Two people carry a folding insulated box by its end walls, 200 N at each, and the wall swings up from lying flat on the floor. Take its hinge axis and mid-width as datum. The tray has 24.5 mm snap sockets from 164 to 184 mm either side, a 24 mm bead on the axis between ±118, and a sill 4 mm up; goods come within 7.5 mm of the axis. Upright, the wall fits between long-wall flanges 307 mm apart, widening to 329 behind lips that lie 13.5 mm outward of the axis. The flanges have 27 mm high pockets, 13 deep, with shoulders at 146 and 189 and hook grooves behind the lips. Two flush lid leaves rest at 205, with slots 102 x 14 mm, 12 deep, 86.5 either side and 10.5 outward; fingers must be able to lift them. The outer face is 27.5 outward. Yearly need: 100,000.

The hand's 200 N has to reach the flanges and the tray without any fitting, so grip, lugs and pins are all moulded in one piece of 45 g/L expanded polypropylene.

The grip is 115 mm wide and 19.5 deep. Its ledge bears on about 92 x 19.5 mm, or 0.11 MPa, and is undercut by 3 mm so the fingers hook in; it strips off the core while warm. A 5 mm boss behind keeps 8 mm of foam at the finger tips.

Two lugs a side sit under the pockets' shoulders. Their tops rise outward by 7 degrees, so lifting pulls the wall against the lips, and their hooks hold the flanges together. The edges step down to 8.5 mm to pass behind the lips.

The pins are flatted 6 mm from the axis to clear the goods, and gussets join their knuckles to the panel. A cove in the foot laps over the bead. On top, tongues 104 mm long pinch in the 102 mm slots, and a 56 mm notch lets a finger under the leaves.

CAD program (FreeCAD, mm):

```python
"""End wall. Inner face on z = 0, top edge toward +y; the pivot axis lies BOSS under the origin."""

from math import radians, tan
import FreeCAD as App
import Part
from FreeCAD import Vector

LENGTH, WIDTH = 600, 405
THICK = 25  # long walls, leaves and hinge blocks
END_THICK = 22.5
ROUND = 3
TIP = 1.5
DRAFT = 1
SLOPE = 20  # flanks of recesses, flutes, feet and label panels
PLAY, ROOM, GAP = 0.5, 1, 1.5  # a side: in a hinge, across the box and along it, where the mouldings' shrinkage scatters most
GN_L, GN_W = 530, 325  # the floor stays clear for a GN 1/1 cold plate (EN 631)
BAY = GN_W / 2 + GAP  # half the floor's width between the seats
FLOOR = 27
SILL = 31
WALL_Y, WALL_Z = WIDTH / 2 - THICK, 55
WALL_TOP = WALL_Y - PLAY
FLANGE = WALL_Z - SILL
END_X, BOSS = LENGTH / 2 - END_THICK, 5
STUB_X = END_X - BOSS
END_FOOT, END_TOP = SILL - FLOOR, WALL_Z + WALL_TOP - FLOOR  # edges of an end wall, from its axis
STUB_D = 24
STUB_L = 19
STUB_FLAT = STUB_X - GN_L / 2 - GAP
ROLL_L, HEEL = 44, 36  # a pin's knuckle and its gusset
ROLL_Y = BAY - ROOM - ROLL_L / 2
STEP = 8.5  # thickness of an end wall's stepped edge
LUG_TOPS, LUG_L, LUG_W = (146, 189), 26, 32
LOCK = 7
LEAD = 25
HOOK_W, HOOK_H, HOOK_FLANK = 10, 5, 15
FLUTE_W, FLUTE_DEPTH, FLUTE_PITCH, FLUTE_MARGIN = 15, 2.5, 22, 18
END_FLUTES = 13
GRIP_W, GRIP_H, GRIP_TOP, GRIP_R = 115, 50, 155, 11
GRIP_SKIN, GRIP_TIP, GRIP_LIP = 8, 25, 3  # foam behind the finger tips, their room, and the ledge's undercut
FINGER_W, FINGER_H, FINGER_DEPTH = 56, 18, 11
LEAF_W = WIDTH / 2
SLOT_W, SLOT_L, SLOT_Y = 14, 102, 116
TONGUE_T, TONGUE_H, PINCH = SLOT_W - 2 * GAP, 10, 1  # a tongue is PINCH longer than its slot at each end
SIDES = (-1, 1)
CORNERS = ((1, 1, 0), (-1, 1, 90), (-1, -1, 180), (1, -1, 270))  # signs of x and y, start angle of the arc
X, Y, Z = Vector(1, 0, 0), Vector(0, 1, 0), Vector(0, 0, 1)


def lean(height, angle=DRAFT):
    return height * tan(radians(angle))


def rounded_rect(width, depth, corner):
    x, y = width / 2 - corner, depth / 2 - corner
    arcs = [Part.makeCircle(corner, Vector(sx * x, sy * y, 0), Z, a, a + 90) for sx, sy, a in CORNERS]
    edges = []
    for i, arc in enumerate(arcs):
        edges.append(Part.makeLine(arcs[i - 1].Vertexes[-1].Point, arc.Vertexes[0].Point))
        edges.append(arc)
    return Part.Wire(edges)


def prism(points, direction):
    return Part.Face(Part.makePolygon(points + points[:1])).extrude(direction)


def wedge(width, depth, height, inset_x, inset_y):
    """A block on z = 0 whose top is inset on each side."""
    x, y = width / 2, depth / 2
    return Part.makeWedge(
        -x, 0, -y, inset_y - y, inset_x - x,
        x, height, y, y - inset_y, x - inset_x,
    ).rotated(Vector(), X, 90)


def pad(width, depth, height, corner=0, edge=0, draft=DRAFT):
    """A drafted block that stands on z = 0."""
    inset = lean(height, draft)
    if corner:
        parts = [
            wedge(width, depth - 2 * corner, height, inset, 0),
            wedge(width - 2 * corner, depth, height, 0, inset),
        ]
        for sx, sy, angle in CORNERS:
            centre = Vector(sx * (width / 2 - corner), sy * (depth / 2 - corner), 0)
            cone = Part.makeCone(corner, corner - inset, height, centre, Z, 90)
            parts.append(cone.rotated(centre, Z, angle))
        part = parts[0].multiFuse(parts[1:]).removeSplitter()
    else:
        part = wedge(width, depth, height, inset, inset)
    if edge:
        top = max(part.Faces, key=lambda face: face.CenterOfMass.z)
        part = part.makeFillet(edge, top.Edges)
    return part


def down(part):
    """The part turned over, to hang from z = 0."""
    return part.rotated(Vector(), X, 180)


def flute(length):
    return pad(FLUTE_W, length, FLUTE_DEPTH, corner=ROUND, draft=SLOPE)


def rod(diameter, length, edge):
    """A pin or knuckle along x, with rounded ends."""
    cylinder = Part.makeCylinder(diameter / 2, length, Vector(-length / 2, 0, 0), X)
    return cylinder.makeFillet(edge, [e for e in cylinder.Edges if isinstance(e.Curve, Part.Circle)])


def roll(length):
    """An end wall's knuckle and pin, or the tray's bead between two knuckles, along x. The flat, toward -z, faces the goods."""
    above_flat = Part.makeBox(2 * length, 2 * STUB_D, 2 * STUB_D, Vector(-length, -STUB_D, -STUB_FLAT))
    return rod(STUB_D, length, TIP).common(above_flat)


def foot_cove():
    """The cove in an end wall's foot that laps over the tray's bead."""
    return rod(STUB_D + 2 * PLAY, 2 * ROLL_Y - ROLL_L, TIP).translated(Vector(0, 0, -BOSS))


def lugs():
    """An end wall's two lugs at one height, with the crests of their tops on y = 0. The tops rise outward, so lifting the box draws the wall home."""
    tip, high = WALL_Y - ROOM, STEP + HOOK_H
    side = prism(
        [
            Vector(0, -LUG_L, 0),
            Vector(0, lean(BOSS) - LUG_L, -BOSS),
            Vector(0, -lean(BOSS + STEP, LOCK), -BOSS),
            Vector(0, 0, STEP),
            Vector(0, -lean(HOOK_H, LEAD), high),
            Vector(0, lean(high) - LUG_L, high),
        ],
        X * WIDTH,
    )
    lug = prism(
        [
            Vector(tip - LUG_W, -LUG_L, 0),
            Vector(tip - LUG_W + BOSS, -LUG_L, -BOSS),
            Vector(tip - lean(BOSS), -LUG_L, -BOSS),
            Vector(tip, -LUG_L, 0),
            Vector(tip - lean(high), -LUG_L, high),
            Vector(tip - HOOK_W + lean(HOOK_H, HOOK_FLANK), -LUG_L, high),
            Vector(tip - HOOK_W, -LUG_L, STEP),
            Vector(tip - LUG_W, -LUG_L, STEP),
        ],
        Y * (2 * LUG_L),
    ).common(side)
    return lug.fuse(lug.mirror(Vector(), X))


def grip():
    """The scoop for a hand, under its ledge on y = 0. The ledge rises inward, so the fingers hook in and needn't squeeze."""
    sections = [
        rounded_rect(GRIP_W - top, height, GRIP_R).translated(Vector(0, top - height / 2, z))
        for z, top, height in ((END_THICK, 0, GRIP_H), (GRIP_SKIN - BOSS, GRIP_LIP, GRIP_TIP))
    ]
    scoop = Part.makeLoft(sections, True)
    bottom = min(scoop.Faces, key=lambda face: face.CenterOfMass.z)
    return scoop.makeFillet(ROUND, bottom.Edges)


# Panel between the flanges, and the stepped edge behind them
middle = Vector(0, (END_TOP + END_FOOT) / 2, 0)
wall = (
    pad(2 * (WALL_Y - FLANGE - ROOM), END_TOP - END_FOOT, END_THICK, edge=ROUND)
    .fuse(pad(2 * (BAY - ROOM), END_TOP - END_FOOT, STEP))
    .translated(middle)
    .cut(foot_cove())
)

# Lugs, which snap under the flanges' shoulders, carry the long walls and tie them together
for top in LUG_TOPS:
    wall = wall.fuse(lugs().translated(Vector(0, top, 0)))

# Tongues: the slots of the leaves pinch their ends. They stand PLAY nearer the middle, and so draw the leaves together
tongue = pad(SLOT_L + 2 * PINCH, 2 * TONGUE_H, TONGUE_T, corner=ROUND, edge=TIP)
for s in SIDES:
    wall = wall.fuse(tongue.translated(Vector(s * (LEAF_W - SLOT_Y - PLAY), END_TOP, 0)))

# Knuckles that run on as pins, each with a gusset to the panel
for s in SIDES:
    pin = roll(ROLL_L + ROOM + STUB_L).translated(Vector(s * (ROLL_Y + (ROOM + STUB_L) / 2), 0, -BOSS))
    half = ROLL_L / 2 - ROOM
    x = s * (ROLL_Y + ROOM) - half
    gusset = prism(
        [
            Vector(x, 0, 0),
            Vector(x, 0, -BOSS - STUB_FLAT),
            Vector(x, STUB_D / 2, -BOSS - STUB_FLAT),
            Vector(x, HEEL, 0),
        ],
        X * (2 * half),
    )
    wall = wall.fuse(pin).fuse(gusset)

# Grip with a boss behind it, finger notch and flutes
grip_boss = pad(GRIP_W + 2 * THICK, GRIP_TIP + 2 * THICK, BOSS, corner=THICK, edge=ROUND, draft=2 * SLOPE)
finger_notch = pad(FINGER_W, 2 * FINGER_H, FINGER_DEPTH, corner=GRIP_R, edge=ROUND, draft=SLOPE)
wall = (
    wall.fuse(down(grip_boss).translated(Vector(0, GRIP_TOP - GRIP_TIP / 2, 0)))
    .cut(grip().translated(Vector(0, GRIP_TOP, 0)))
    .cut(down(finger_notch).translated(Vector(0, END_TOP, END_THICK)))
)
for i in range(END_FLUTES):
    x = (i - (END_FLUTES - 1) / 2) * FLUTE_PITCH
    under_grip = abs(x) < GRIP_W / 2 + FLUTE_MARGIN
    top = GRIP_TOP - GRIP_H if under_grip else END_TOP
    wall = wall.cut(
        down(flute(top - END_FOOT - 2 * FLUTE_MARGIN)).translated(Vector(x, (END_FOOT + top) / 2, END_THICK))
    )

result = wall.removeSplitter()
Part.show(result)
```
